Each of the two cable conduits in a window regulator ends in a sliding piece that takes up slack; 60,000 a year. Datum: the mouth of the drum's housing, in mm.

Normally a spring 15 long, 11.4 outside and 9.6 inside, holds the piece off the mouth. Under load it must move 4 inward and then stop solidly on the mouth, with 380 N of conduit thrust. Outward it must be caught after 12, against 9 N.

The housing's passage is 6.4 wide and 5 high, and widens to 7.8 from 8.5 inside the mouth. The piece goes in from outside. The conduit is 5 across, its cable 1.5. Beyond the conduit's end the cable swings up to 5.2° up and down in the passage's height, and shouldn't rub. Damp, -30 to 80 °C.

Acetal slides well on the housing and springs back after the snap, so it suits both ends of this piece.

Outside, a flange 11.5 mm across holds the spring. A 9.2 mm body inside the spring ends 4 mm short of the mouth, which sets the inward travel. The conduit sits 9 mm deep in a 5.2 mm socket, on a floor 3.5 mm thick. Its cut end presses there with 380 / 15 = 25 MPa.

Inside, a stem 27.5 mm long keeps the piece guided over its whole travel. At its tip the cable has swung 31 × tan 5.2° = 2.8 mm, more than half the stem's height. So the stem is a fork of two prongs, with a 2.6 mm slot open above and below.

Barbs of 0.7 mm catch about half a millimetre a side, little but enough for 9 N. The mould parts along the axis, with a slide for the socket.

The model, in FreeCAD:

```python
"""Endpiece. Along x, outward from the flange's inner face, which normally stands 15 outside the housing's mouth. At the end of the outward travel the fork's barbs catch where the passage widens, 8.5 inside the mouth. The cable swings freely in its slot."""

from math import radians, tan
import FreeCAD as App
import Part
from FreeCAD import Vector

DRAFT = 0.6
SLOPE = tan(radians(DRAFT))
PLAY = 0.2
WINDOW = (4, 8.5)  # an opening in the housing's passage: its ends, from the mouth; the passage widens at the inner one
SPRING_L = 15
TAKE_UP = 4  # inward; both together cover the tolerances of cables and conduits, and give the slack to fit the last pulley
PAY_OUT = TAKE_UP + 4 + 4  # outward: what the other moves in, the stretch at stall, and a reserve for tolerances and bedding in
END_FLANGE = (11.5, 1.5)
END_D, END_BORE, END_SOCKET = 9.2, 2.4, 9
FORK_W, FORK_H, FORK_SLOT, FORK_BARB = 6, 4.6, 2.6, (0.7, 3)  # the endpiece's stem, and its barbs, high and long
CONDUIT_D = 5

flange, top, shoulder = END_FLANGE[0] / 2, END_FLANGE[1], TAKE_UP - SPRING_L
floor, socket, catch = top - END_SOCKET, (CONDUIT_D + PLAY) / 2, shoulder - TAKE_UP - PAY_OUT - WINDOW[1]
inner, outer, barb, tip = FORK_SLOT / 2, FORK_W / 2, FORK_W / 2 + FORK_BARB[0], catch - FORK_BARB[1]


def polygon_face(points, z=0):
    vectors = [Vector(x, y, z) for x, y in points]
    return Part.Face(Part.makePolygon(vectors + vectors[:1]))


prong = polygon_face(
    [(shoulder, inner), (shoulder, outer), (catch, outer), (catch, barb), (catch - 0.5, barb), (tip, outer - 0.5), (tip, inner)],
    -FORK_H / 2,
).extrude(Vector(0, 0, FORK_H))
prong = prong.makeFillet(0.5, [e for e in prong.Edges if e.CenterOfMass.isEqual(Vector(tip, inner, 0), 0.01)])
prong = prong.makeChamfer(0.3, [
    e for e in prong.Edges
    if abs(e.CenterOfMass.y - outer) < 0.01 and abs(abs(e.CenterOfMass.z) - FORK_H / 2) < 0.01
])

endpiece = polygon_face(
    [(top, socket + END_SOCKET * SLOPE), (top, flange), (0, flange), (0, END_D / 2), (shoulder, END_D / 2),
     (shoulder, END_BORE / 2), (floor, END_BORE / 2), (floor, socket)]
).revolve(Vector(0, 0, 0), Vector(1, 0, 0), 360)
endpiece = endpiece.makeFillet(0.4, [e for e in endpiece.Edges if abs(e.CenterOfMass.x - top) < 0.01])
endpiece = endpiece.fuse(prong).fuse(prong.mirror(Vector(0, 0, 0), Vector(0, 1, 0)))

result = endpiece
Part.show(result)
```
